At the front of a robot's wrist camera a plate closes the camera's pod, carries the 70 g camera behind it and holds a light diffuser round the lens. Take the lens axis and the pod's rim plane as datum. The rim is a full oval of 49 x 67 mm, with bosses for 2.9 mm tapping screws, their heads 2.4 high, 15 to each side across its short axis and 22 along its long one. The camera has two M3 threads on the long axis, 25.5 from the lens, and its ears bear on the plate's back. Its lamp ring is 38 in diameter, level with the rim; the lens barrel is 24 and ends 4 mm in front. The diffuser is a flat ring, 40.6 outside and 2 thick. Cartons pass close by, so nothing should stand proud by more than 0.5 mm; 50 a year, indoors.

Fifty small plates with an oval, slightly tapered edge are printed in PA12 powder and painted, with no tool to make.

The plate is 4 mm thick, so its front ends level with the lens barrel. That depth is shared out: a 38 mm opening for the lamps takes the rear 2 mm, and a 41 mm rebate the front 2. The diffuser drops in with 0.4 of play, is glued on the ledge between them, and ends flush.

The screw heads are let in. The four pod screws have counterbores 2 deep, with 2 mm of plate under the heads, which stand out by 0.4. The two camera screws are countersunk. At 25.5 from the lens their heads fit between rebate and edge, with about 1.6 mm of plastic left on the inside.

The edge draws in by another millimetre all round toward the front, to 47 x 65.

CAD program (CadQuery, mm):

```python
"""Camera face. The lens axis stands at x = 76, y = 0, and the pod's rim plane at z = 108; the front looks along +z, and the oval's long axis lies along y."""

import math
import cadquery as cq

CAP_HEAD = {2.5: 4.5, 3: 5.5, 4: 7, 5: 8.5, 6: 10, 8: 13, 10: 16}
CLEAR = {2.5: 2.9, 3: 3.4, 4: 4.5, 5: 5.5, 6: 6.6, 8: 9, 10: 11}
SINK = 2.24  # ISO 10642 head over thread diameter
POD_X = 76
POD_SECTION = (57, 75)
POD_RIM = 108
POD_TAPER = 4
POD_FACE, POD_SCREWS = 4, (30, 44)
LAMP_D = 38
DIFFUSER = (40.6, 2)
CAMERA_EARS = 51


def pod_section(z, inset=0):
    """A full oval, between an ellipse and a rectangle."""
    depth, width = POD_SECTION
    turns = [k * math.pi / 8 for k in range(16)]
    full = [(abs(math.cos(t)) ** 2.7 + abs(math.sin(t)) ** 2.7) ** (-1 / 2.7) for t in turns]
    points = [
        cq.Vector(POD_X + (depth / 2 - inset) * f * math.cos(t), (width / 2 - inset) * f * math.sin(t), z)
        for t, f in zip(turns, full)
    ]
    edge = cq.Edge.makeSpline(points, periodic=True, parameters=list(range(17)))
    return cq.Wire.assembleEdges([edge])


rim, rebate = POD_RIM, DIFFUSER[0] + 0.4
blank = cq.Solid.makeLoft([pod_section(rim, POD_TAPER), pod_section(rim + POD_FACE, POD_TAPER + 1)])

face = (
    cq.Workplane(obj=blank)
    .faces(">Z")
    .workplane(origin=(POD_X, 0, 0))
    .cboreHole(LAMP_D, rebate, DIFFUSER[1])
    .faces(">Z")
    .workplane(origin=(POD_X, 0, 0))
    .rarray(POD_SCREWS[0], POD_SCREWS[1], 2, 2)
    .cboreHole(CLEAR[3], CAP_HEAD[3] + 1, 2)
    .faces(">Z")
    .workplane(origin=(POD_X, 0, 0))
    .pushPoints([(0, -CAMERA_EARS / 2), (0, CAMERA_EARS / 2)])
    .cskHole(CLEAR[3], SINK * 3, 90)
)

result = face
```
